- Two 6 m lengths of welded track meet end to end on the floor. This part ties their beams together on the outer side and keeps them in line.
- Beams: steel tube, 150 high with 8 mm walls and 16 mm corner radii. Datum: the joint line at mid-height.
- A cover's lip hangs down the same side to 50 above the datum.
- The lengths are levelled and anchored first, so their final offset is known only on site.
- Load: a carriage hitting the end buffers pushes about 20 kN along the track, shared by two joints side by side.
- Fitted from outside, as the tube's inside can't be reached.
- 240 a year.

Position is only known after levelling, so clamping and locating are kept apart. Four M8 screws in 9 mm holes pull the plate onto the beams with room to shift. Then four 8 mm dowel holes are reamed through plate and wall together, and pins fix what was levelled.

Two dowels hold each beam. Half of 20 kN gives 5 kN a dowel, or 100 MPa over 50 mm², even if the screws' friction is ignored. The dowels sit 35 mm from the joint and the screws 90 mm.

The plate is laser-cut S235, 240 × 90 × 10. The model shows the dowel holes as reamed; the laser cuts them at only 7 mm, and on site they are drilled to 7.8 mm through plate and wall before the reamer follows. At 90 high it lies on the flat of the tube, 5 mm below the cover's lip and clear of the lower corner radius. All screws thread into the tube wall, so nobody needs to reach inside.

The model, in build123d:

```python
"""Joint plate, with its dowel holes as reamed on site; the laser cuts them at 7 mm."""

import math
from build123d import *

CUT = Mode.SUBTRACT


def corners(on, width, length):
    return [on * Pos(i * width / 2, j * length / 2) for i in (-1, 1) for j in (-1, 1)]


def span(x0, x1, y0, y1, radius=0):
    return [(x0, y0, radius), (x1, y0, radius), (x1, y1, radius), (x0, y1, radius)]


def oblong(width, length, radius=0):
    return span(-width / 2, width / 2, -length / 2, length / 2, radius)


CLEAR = {3: 3.4, 4: 4.5, 5: 5.5, 6: 6.6, 8: 9, 10: 11, 12: 13.5, 16: 17.5}  # ISO 273, medium
JOINT_PLATE, JOINT_HOLES, JOINT_DOWELS = (240, 90, 10), (180, 50), (70, 50)  # the dowel holes are reamed once the sections are levelled


def outline(points, plane=Plane.XY):
    """A face through corners (x, y) or (x, y, radius)."""
    ends, corner = [], [Vector(p[0], p[1]) for p in points]
    for k, p in enumerate(points):
        here, radius = corner[k], p[2] if len(p) > 2 else 0
        back, on = (corner[k - 1] - here).normalized(), (corner[(k + 1) % len(corner)] - here).normalized()
        if radius:
            half = math.radians(back.get_angle(on)) / 2
            run, rise = radius / math.tan(half), radius / math.sin(half) - radius
            ends.append((here + back * run, here + (back + on).normalized() * rise, here + on * run))
        else:
            ends.append((here,))
    edges = []
    for this, following in zip(ends, ends[1:] + ends[:1]):
        if len(this) == 3:
            edges.append(Edge.make_three_point_arc(*this))
        if (following[0] - this[-1]).length > 1e-6:
            edges.append(Edge.make_line(this[-1], following[0]))
    face = Face(Wire(edges))
    return plane * (face if face.normal_at().Z > 0 else -face)


def stepped(start, *steps):
    """The profile of a shaft that begins at z = start: each step is (diameter, z of its end)."""
    points = [(0, start)]
    for d, end in steps:
        points += [(d, points[-1][1]), (d, end)]
    return points + [(0, points[-1][1])]


def block(points, low, high, on=Location(), mode=Mode.ADD, taper=0):
    """Extrudes an outline from z = low to z = high of a place."""
    plane = Plane(on * Pos(0, 0, low))
    extrude(outline(points, plane), abs(high - low), dir=plane.z_dir * math.copysign(1, high - low), taper=taper, mode=mode)


def bore(places, d, depth, above=0, lead=0):
    """Plain holes that go in from faces, with a lead-in where something is fitted."""
    profile = [(0, -depth), (d, -depth), (d, -lead), (d + 2 * lead, 0), (d + 2 * lead, above + 0.1), (0, above + 0.1)] if lead else stepped(-depth, (d, above))
    with Locations(*places):
        add(Solid.revolve(outline([(p[0] / 2, p[1]) for p in profile], Plane.XZ), 360, Axis.Z), mode=CUT)


JOINT_PLATE_SCREWS, JOINT_PLATE_DOWELS = corners(Location(), *JOINT_HOLES), corners(Location(), *JOINT_DOWELS)

with BuildPart() as plate:
    block(oblong(*JOINT_PLATE[:2], 8), 0, JOINT_PLATE[2])
    bore(JOINT_PLATE_SCREWS, CLEAR[8], 0, JOINT_PLATE[2])
    bore(JOINT_PLATE_DOWELS, 8, 0, JOINT_PLATE[2])

result = plate.part
```
